A humanoid robot's torso has an opening in front that runs up into the neck, and one cover has to close it flush with the body's surface. Round the opening the front shell is sunk 1.2 mm over a band 7 mm wide, so the cover's edge stands that much above it. Heights are below the neck post's top. The opening is 164 mm wide at its foot, 231 mm down, with 34 mm corners, and 194 mm wide from 77 mm down; behind, it begins only 105 mm down. The body's surface lies about 85 mm in front of the post's axis at the chest and 40 mm at the neck. The post is 60 mm across with four M4 threads on a 52 mm circle, and a head bracket is screwed down over it with a camera cable through the middle. The cover comes on from above and carries no load but the head, whose bracket stands on it; 50 a year, indoors.

The surface continues a freely curved body in two directions. At 50 a year a mould is hard to repay, so the cover is sintered from PA12, then filled and painted dark.

Its outside takes the same curves as the torso's shells, and its edge stays 0.6 mm inside the opening to leave room for paint and print scatter. Sintering can be out by 0.3 %, though, which is 0.7 mm over the 230 mm from roof to foot, so the cover is tried in place before it is painted, and its edge filed wherever the gap is under 0.3 mm, since filler and paint take up to 0.2 mm of it. At 3 mm the walls of chest and neck are stiff enough, as they carry nothing.

Chest and neck are one piece. At the top a flat roof, also 3 mm thick, lies on the neck post. Four 4.5 mm holes on the 52 mm circle let the head bracket's own screws clamp it, so no screw shows on the chest. The roof is squeezed in that joint and PA12 creeps, so the screws would slacken in time: they are tightened to only 1 N m, which puts about 4 MPa on the roof, and held with thread locker. A 30 mm hole passes the camera's cable.

The price of this is that nothing holds the lower edge, some 230 mm below the screws. A hard push there will bend the cover inward.

The part in build123d (millimetres):

```python
"""Chest cover. z runs up from the floor, with the neck post's top at z = 1637 and its axis at x = y = 0; the front looks along -y."""

import math
from bisect import bisect
from functools import cache
from itertools import accumulate
from build123d import *

SHELL_WALL = 3
SEAM_GAP = 0.6
BIB_TOP_HALF = 97
BIB_HALF = 82
BIB_Z = 1406
BIB_R = 34
BIB_BACK_Z = 1532
NECK_TOP = 1640
NECK_PCD = 52
TORSO_ROWS = [(1292, -77, 77, -80, 80, 2), (1308, -83, 83, -83, 83, 2), (1326, -92, 92, -85, 85, 2.1), (1346, -102, 102, -85, 85, 2.2),
              (1363, -117, 117, -85, 85, 2.3), (1376, -141, 141, -85, 85, 2.3), (1388, -173, 173, -85, 85, 2.4), (1412, -203, 203, -85, 85, 2.5),
              (1450, -218, 218, -84, 84, 2.6), (1488, -200, 200, -78, 78, 2.6), (1512, -165, 165, -70, 70, 2.6), (1527, -132, 132, -64, 64, 2.5),
              (1542, -103, 103, -57, 57, 2.4), (1553, -85, 85, -52, 52, 2.3), (1566, -66, 66, -48, 48, 2.2), (1586, -54, 54, -44, 44, 2),
              (1612, -46, 46, -41, 41, 2), (NECK_TOP, -43, 43, -40, 40, 2)]
ALONG_UP = Plane((0, 0, 0), x_dir=(0, 0, 1), z_dir=(0, 1, 0))  # stations run up; depths are front, back


def oval(x, y0, y1, z0, z1, n):
    """The section of a sculpted body at station x."""
    y, half, mid, edges = (y0 + y1) / 2, (y1 - y0) / 2, (z0 + z1) / 2, []
    for high in (z1 - mid, z0 - mid):
        turns = [k * math.pi / 400 for k in range(401)]
        rise = [abs(math.sin(t)) ** (2 / n) if 0 < k < 400 else 0 for k, t in enumerate(turns)]
        fine = [Vector(x, y + half * math.copysign(abs(math.cos(t)) ** (2 / n), math.cos(t)), mid + high * r) for t, r in zip(turns, rise)]
        run = [0, *accumulate((b - a).length for a, b in zip(fine, fine[1:]))]
        spots = [(bisect(run, s := run[-1] * k / 16) - 1, s) for k in range(1, 16)]
        points = [fine[0], *(fine[i] + (fine[i + 1] - fine[i]) * ((s - run[i]) / (run[i + 1] - run[i])) for i, s in spots), fine[-1]]
        ways = [Vector(0, 0, way * high).normalized() * (run[-1] / 16) for way in (1, -1)]
        edges.append(Edge.make_spline(points, ways, parameters=list(range(17)), scale=False))
    return Wire(edges)


def even(rows, count):
    """Rows at even steps, on curves that pass through the given ones and never overshoot them."""
    steps = [math.hypot(b[0] - a[0], max(abs(v - u) for u, v in zip(a[1:5], b[1:5]))) for a, b in zip(rows, rows[1:])]
    rates = [[(v - u) / h for u, v in zip(a, b)] for a, b, h in zip(rows, rows[1:], steps)]
    slopes = [rates[0], *([2 * p * q / (p + q) if p * q > 0 else 0 for p, q in zip(a, b)] for a, b in zip(rates, rates[1:])), rates[-1]]
    out = []
    for i in range(count):
        s, k = i * sum(steps) / (count - 1), 0
        while k < len(steps) - 1 and s > steps[k]:
            s, k = s - steps[k], k + 1
        t, h = s / steps[k], steps[k]
        out.append([(1 + 2 * t) * (1 - t) ** 2 * a + t * (1 - t) ** 2 * h * p + t * t * (3 - 2 * t) * b + t * t * (t - 1) * h * q
                    for a, b, p, q in zip(rows[k], rows[k + 1], slopes[k], slopes[k + 1])])
    return out


def sculpted(rows, at, wall=0.0, closed=False, count=22):
    """A smooth solid through the rows; with a wall, the room inside it, which runs past open ends."""
    if wall and closed:
        middle = [(a + b) / 2 for a, b in zip(rows[0], rows[-1])][0]
        share = 1 - wall / (rows[-1][0] - middle)
        rows = [(middle + (r[0] - middle) * share, *(r[i] + wall * (1 if i % 2 else -1) for i in range(1, 5)), r[5]) for r in rows]
    elif wall:
        near = [(rows[max(k - 1, 0)], rows[min(k + 1, len(rows) - 1)]) for k in range(len(rows))]
        rows = [(r[0] + (k == len(rows) - 1) - (k == 0),
                 *(r[i] + wall * math.hypot(1, (b[i] - a[i]) / (b[0] - a[0])) * (1 if i % 2 else -1) for i in range(1, 5)), r[5])
                for k, (r, (a, b)) in enumerate(zip(rows, near))]
    return Solid.make_loft([at * oval(*r) for r in even(rows, count)])


def chamfered(points):
    """A polygon's corners; a third number on a corner is its chamfer."""
    out = []
    for before, p, after in zip(points[-1:] + points[:-1], points, points[1:] + points[:1]):
        if len(p) == 2:
            out.append(p)
            continue
        for q in (before, after):
            share = p[2] / math.dist(p[:2], q[:2])
            out.append((p[0] + (q[0] - p[0]) * share, p[1] + (q[1] - p[1]) * share))
    return out


def half_section(points, plane=Plane.XZ):
    """The sketch that a turned piece is revolved from: (radius, z), with a chamfer as a third number."""
    return plane * Face(Wire.make_polygon(chamfered(points)))


def outline(points, plane=Plane.XY):
    """A sketch from its corners; a third number on a corner is its radius."""
    face = Face(Wire.make_polygon([p[:2] for p in points]))
    if face.normal_at().Z < 0:
        face = Face(Wire.make_polygon([p[:2] for p in points[::-1]]))
    for p in points:
        if len(p) == 3:
            face = face.fillet_2d(p[2], [min(face.vertices(), key=lambda v: math.dist((v.X, v.Y), p[:2]))])
    return plane * face


def both_sides(points):
    """The whole outline from its right half."""
    return points + [(-p[0], *p[1:]) for p in points[::-1]]


def facing(at, way):
    """A place on a face that looks along way."""
    return Plane(origin=at, z_dir=way).location


def polar(radius, angle, z=0.0):
    return Vector(radius * math.cos(math.radians(angle)), radius * math.sin(math.radians(angle)), z)


def circle_of(pcd, angles, z=0.0, way=1, frame=Location()):
    """Places on a bolt circle, on a face that looks along +z or -z."""
    return [frame * facing(polar(pcd / 2, a, z), (0, 0, way)) for a in angles]


def spaced(count, first=0.0):
    return [first + k * 360 / count for k in range(count)]


PITCH = {2: 0.4, 2.5: 0.45, 3: 0.5, 4: 0.7, 5: 0.8, 6: 1, 8: 1.25, 10: 1.5, 12: 1.75, 16: 2}
CLEAR = {2: 2.4, 2.5: 2.9, 3: 3.4, 4: 4.5, 5: 5.5, 6: 6.6, 8: 9, 10: 11}
DRILL_POINT = math.tan(math.radians(20))


def holes(places, d, depth, kind="drill", blind=False, seat=None, sink=0.0):
    """Holes from the places inward. kind: drill, tap, ream or flat (bottomed); seat: a counterbore's diameter and depth; sink: a countersink's diameter."""
    wall = [(seat[0] / 2, 0), (seat[0] / 2, -seat[1]), (d / 2, -seat[1])] if seat else [(sink / 2, 0), (d / 2, (d - sink) / 2)] if sink else [(d / 2, 0)]
    wall.append((d / 2, -depth))
    if blind and kind in ("tap", "ream"):
        pilot, more = (d - PITCH[d], 2 * PITCH[d]) if kind == "tap" else (d - 0.2, 0.8)
        wall += [(pilot / 2, -depth), (pilot / 2, -depth - more)]
    tip = wall[-1][1] - (wall[-1][0] * DRILL_POINT if blind and kind != "flat" else 0)
    tool = Solid.revolve(half_section([(0, 0), *wall, (0, tip)]), 360, Axis.Z)
    add([place * tool for place in places], mode=Mode.SUBTRACT)


def slab(x=(-400, 400), y=(-400, 400), z=(-400, 2000)):
    """All that lies between these planes."""
    return Solid.make_box(x[1] - x[0], y[1] - y[0], z[1] - z[0], Plane((x[0], y[0], z[0])))


@cache
def torso_skin(wall=0.0):
    return sculpted(TORSO_ROWS, ALONG_UP, wall, count=30)


def bib_outline(grow=0.0):
    """Front view of the black chest and neck cover."""
    return outline(both_sides([(BIB_HALF + grow, BIB_Z - grow, BIB_R + grow), (BIB_TOP_HALF + grow, 1560), (BIB_TOP_HALF + grow, 1700)]), Plane.XZ)


NECK_END = NECK_TOP - SHELL_WALL


def bib_region(grow=0.0):
    """What the black cover takes of the torso: the chest in front, and only the nape behind."""
    with BuildPart() as region:
        extrude(bib_outline(grow), 120, both=True)
        add(slab(y=(-20 + grow, 200), z=(1300, BIB_BACK_Z - grow)), mode=Mode.SUBTRACT)
    return region.part


with BuildPart() as room:
    add(torso_skin(SHELL_WALL))
    add(slab(z=(1300, NECK_END)), mode=Mode.INTERSECT)
with BuildPart() as cover:
    add(torso_skin())
    add(bib_region(-SEAM_GAP), mode=Mode.INTERSECT)
    add(room.part, mode=Mode.SUBTRACT)
    holes(circle_of(NECK_PCD, spaced(4, 45), NECK_TOP), CLEAR[4], SHELL_WALL)
    holes([Pos(0, 0, NECK_TOP)], 30, SHELL_WALL)

result = cover.part
```
